- Turns the rise of a toy's carriage into rotation of a shaft, by climbing a fixed wooden rack.
- Shaft: 5 mm hardwood dowel. The pinion must drive it without slipping.
- Rack, measured from the shaft's centre: pitch line at 22 mm; tooth pitch 12.57 mm (module 4); flanks at 25 degrees; tips 3.2 mm beyond the pitch line towards the shaft, gaps reaching 4 mm behind that line, and 6.53 mm wide on it. The rack is 3 mm thick.
- Travel: 45 mm each way, by hand.
- Shafts run in holes with 0.4 mm of play, and children's assembly is not exact, so the mesh must run loosely.
- A caught finger can put 25 N on one tooth.
- Indoors, dry, no lubricant.
- 20,000 a year.

A pitch radius of 22 mm at module 4 gives 11 teeth, and 45 mm of travel turns the shaft 45 / 22 rad = 117 degrees.

So few teeth can be undercut. With rack teeth only 0.8 module high at 25 degrees, the limit is 1.6 / sin² 25° = 9 teeth, so 11 keep their full roots. I give the pinion the same short teeth: tip radius 25.2 mm, root radius 18 mm. The rack's tips then clear the root by 0.8 mm. The teeth are thinned by 0.25 mm at the pitch circle, to 6.03 mm. That leaves 0.5 mm of play in the rack's gaps, so the mesh does not bind when the parts sit a little off.

It is routed from 3 mm plywood, to match the rack. A tooth is 6 mm wide at its root. With 25 N at the tip, 7.2 mm up, the stress is 180 / (3 x 6² / 6) = 10 MPa. The crossed plies put some grain within 45 degrees of every tooth, whichever way the sheet lies.

The bore is 5.1 mm, for glue on the dowel.

CAD program (CadQuery, mm):

```python
"""Pinion."""

from math import acos, cos, degrees, hypot, pi, radians, sin, tan
import cadquery as cq

PLY = 3
GLUED_HOLE = 5.1
CORNER = 0.8  # inside corners and slot reliefs are routed, not die-cut
PRESSURE_ANGLE, ADDENDUM, BACKLASH = 25, 0.8, 0.5
RACK_MODULE, PINION_TEETH = 4, 11


def polar(r, angle):
    return r * cos(radians(angle)), r * sin(radians(angle))


def gear(module, teeth, addendum=ADDENDUM, dedendum=1):
    """Involute teeth, the first on +x; their heights are in modules."""
    pitch = module * teeth / 2
    base, tip, root = pitch * cos(radians(PRESSURE_ANGLE)), pitch + addendum * module, pitch - dedendum * module
    flank = [base + (tip - base) * share for share in (0, 0.1, 0.3, 0.6, 1)]

    def involute(r):
        return tan(acos(min(1, base / r))) - acos(min(1, base / r))

    def half(r):
        return degrees(pi / 2 / teeth - BACKLASH / 4 / pitch + involute(pitch) - involute(r))

    outline = cq.Workplane("XY").moveTo(*polar(root, -half(base)))
    for k in range(teeth):
        angle = 360 * k / teeth
        rising = [polar(r, angle - half(r)) for r in flank]
        falling = [polar(r, angle + half(r)) for r in reversed(flank)]
        outline = (
            outline.lineTo(*rising[0])
            .spline(rising[1:], includeCurrent=True)
            .lineTo(*falling[0])
            .spline(falling[1:], includeCurrent=True)
            .lineTo(*polar(root, angle + half(base)))
        )
        if k < teeth - 1:
            outline = outline.lineTo(*polar(root, angle + 360 / teeth - half(base)))

    # the cutter's radius in the corners at the foot of the teeth
    return (
        outline.close()
        .extrude(PLY)
        .edges("|Z")
        .filter(lambda e: abs(hypot(e.Center().x, e.Center().y) - root) < 0.01)
        .fillet(CORNER)
    )


result = (
    gear(RACK_MODULE, PINION_TEETH)
    .faces(">Z")
    .workplane(origin=(0, 0, 0))
    .hole(GLUED_HOLE)
)
```
